Could you draw the arm that turns a helicopter servo's output into a push on a link? Zero is the top of the servo's bearing boss, which is 10 mm across and stands still.

From there the shaft's spline rises 3.4 mm: 25 teeth, 4.9 over the tips, 4.4 at the roots. The shaft's end is tapped M2.5 for a low button-head screw, 5 long, with a head 4.1 across. M2 link balls screw in at 12.5 and 15 mm from the axis. At stall the link pulls with 26 N at the outer one or 31 N at the inner, either way, square to the arm.

There must be no play on the spline, yet owners take the arm off by hand tools. -20 to 60 °C, outdoors. One per servo, 10,000 a year.

A moulded arm in PA6-GF30 is stiff enough here and gets its spline from the tool. In-plane bending where the arm leaves the hub is about 26 x 10.9 / 18 = 16 MPa, low for this material.

The arm is 2 mm thick and tapers in plan from the 8.2 hub to a 2.6 radius round the outer hole. Both holes are 1.6, so the M2 balls cut their own thread.

The hub's foot stays 0.3 above the boss. The socket is 0.02 tight a side on the spline, which takes up play but still pulls off, and a cone at its mouth leads it on. It is 3.1 deep and bottoms on the shaft's end. The 0.6 mm of nylon above is what the screw clamps.

The screw's head sits in a shallow recess, and the crown round it blends down into the arm. The mould parts under the arm, with 1° of draft on the outer walls.

The part in build123d (millimetres):

```python
"""Horn. Heights are measured from the servo's base: the top of the bearing boss, the brief's zero, is at z = 27.9."""

import math
from build123d import *

LEAD_IN = 0.2
SPLINE_TEETH, SPLINE_D, SPLINE_ROOT_D = 25, 4.9, 4.4  # 25T servo spline
SPLINE_TOP = 31.3
HORN_HUB_D, HORN_FOOT, HORN_TOP = 8.2, 28.2, 32.4
ARM_UNDER, ARM_TOP, ARM_TIP_R, CROWN_BLEND = 29.7, 31.7, 2.6, 0.8
LINK_HOLES, LINK_HOLE_D = (12.5, 15), 1.6  # for M2 link balls
HORN_RECESS_D, HORN_SCREW_SEAT, HORN_EDGE, DRAFT = 6.4, 31.9, 0.2, 1
SPLINE_GRIP, HORN_SCREW_HOLE = 0.02, 2.7  # the socket is so much tight a side
UP = (Align.CENTER, Align.CENTER, Align.MIN)


def level(z):
    return Plane.XY.offset(z)


def polar(radius, angle):
    return radius * math.cos(angle), radius * math.sin(angle)


def spline_outline(grip=0, phase=0):
    tip, root = SPLINE_D / 2 - grip, SPLINE_ROOT_D / 2 - grip
    tooth = ((root, -0.4), (tip, -0.12), (tip, 0.12), (root, 0.4))
    with BuildSketch() as outline:
        Polygon(*[polar(r, 2 * math.pi * (k + phase + part) / SPLINE_TEETH) for k in range(SPLINE_TEETH) for r, part in tooth], align=None)
    return outline.sketch


def round_edge(part, z, diameter):
    """The circular edges of that diameter at that height."""
    return part.edges().filter_by(GeomType.CIRCLE).filter_by_position(Axis.Z, z - 0.001, z + 0.001).filter_by(lambda e: abs(2 * e.radius - diameter) < 0.001)


hub, reach = HORN_HUB_D / 2, LINK_HOLES[-1]
tangent = math.acos((hub - ARM_TIP_R) / reach)
(root_x, root_y), (tip_x, tip_y) = polar(hub, tangent), polar(ARM_TIP_R, tangent)
with BuildPart() as horn:
    with BuildSketch(level(ARM_UNDER)):
        with BuildLine():
            ThreePointArc((root_x, root_y), (-hub, 0), (root_x, -root_y))
            Line((root_x, -root_y), (reach + tip_x, -tip_y))
            ThreePointArc((reach + tip_x, -tip_y), (reach + ARM_TIP_R, 0), (reach + tip_x, tip_y))
            Line((reach + tip_x, tip_y), (root_x, root_y))
        make_face()
    extrude(amount=HORN_TOP - ARM_UNDER, taper=DRAFT)
    # The crown round the screw head blends down into the arm
    with BuildSketch(Plane.XZ) as blend:
        Polygon((0, HORN_TOP), (hub, HORN_TOP), (hub + CROWN_BLEND, ARM_TOP), (2 * reach, ARM_TOP), (2 * reach, 2 * HORN_TOP), (0, 2 * HORN_TOP), align=None)
        fillet(blend.vertices().filter_by_position(Axis.X, hub + CROWN_BLEND / 2, reach), CROWN_BLEND)
    revolve(axis=Axis.Z, mode=Mode.SUBTRACT)
    fillet(horn.edges().filter_by(lambda edge: edge.bounding_box().min.Z > ARM_TOP - HORN_EDGE and not (edge.geom_type == GeomType.CIRCLE and edge.radius > hub + HORN_EDGE)), HORN_EDGE)
    # Hub under the arm, and the recess for the screw head
    with Locations((0, 0, HORN_FOOT)):
        Cone(hub - (ARM_UNDER - HORN_FOOT) * math.tan(math.radians(DRAFT)), hub, ARM_UNDER - HORN_FOOT, align=UP)
    with Locations((0, 0, HORN_SCREW_SEAT)):
        Cone(HORN_RECESS_D / 2 - HORN_EDGE, HORN_RECESS_D / 2, HORN_TOP - HORN_SCREW_SEAT, align=UP, mode=Mode.SUBTRACT)
    fillet(round_edge(horn, HORN_SCREW_SEAT, HORN_RECESS_D - 2 * HORN_EDGE) + round_edge(horn, HORN_TOP, HORN_RECESS_D), 1.5 * HORN_EDGE)
    # Socket, a push fit on the 25T servo spline, with its lead-in
    extrude(level(HORN_FOOT) * spline_outline(SPLINE_GRIP, 0.5), SPLINE_TOP - HORN_FOOT, mode=Mode.SUBTRACT)
    with Locations((0, 0, HORN_FOOT)):
        Cone(SPLINE_D / 2 + LEAD_IN, SPLINE_D / 2 - 2 * LEAD_IN, 3 * LEAD_IN, align=UP, mode=Mode.SUBTRACT)
    with Locations((0, 0, HORN_TOP)):
        Hole(HORN_SCREW_HOLE / 2)
    with Locations([(x, 0, ARM_TOP) for x in LINK_HOLES]):
        Hole(LINK_HOLE_D / 2)

result = horn.part
```
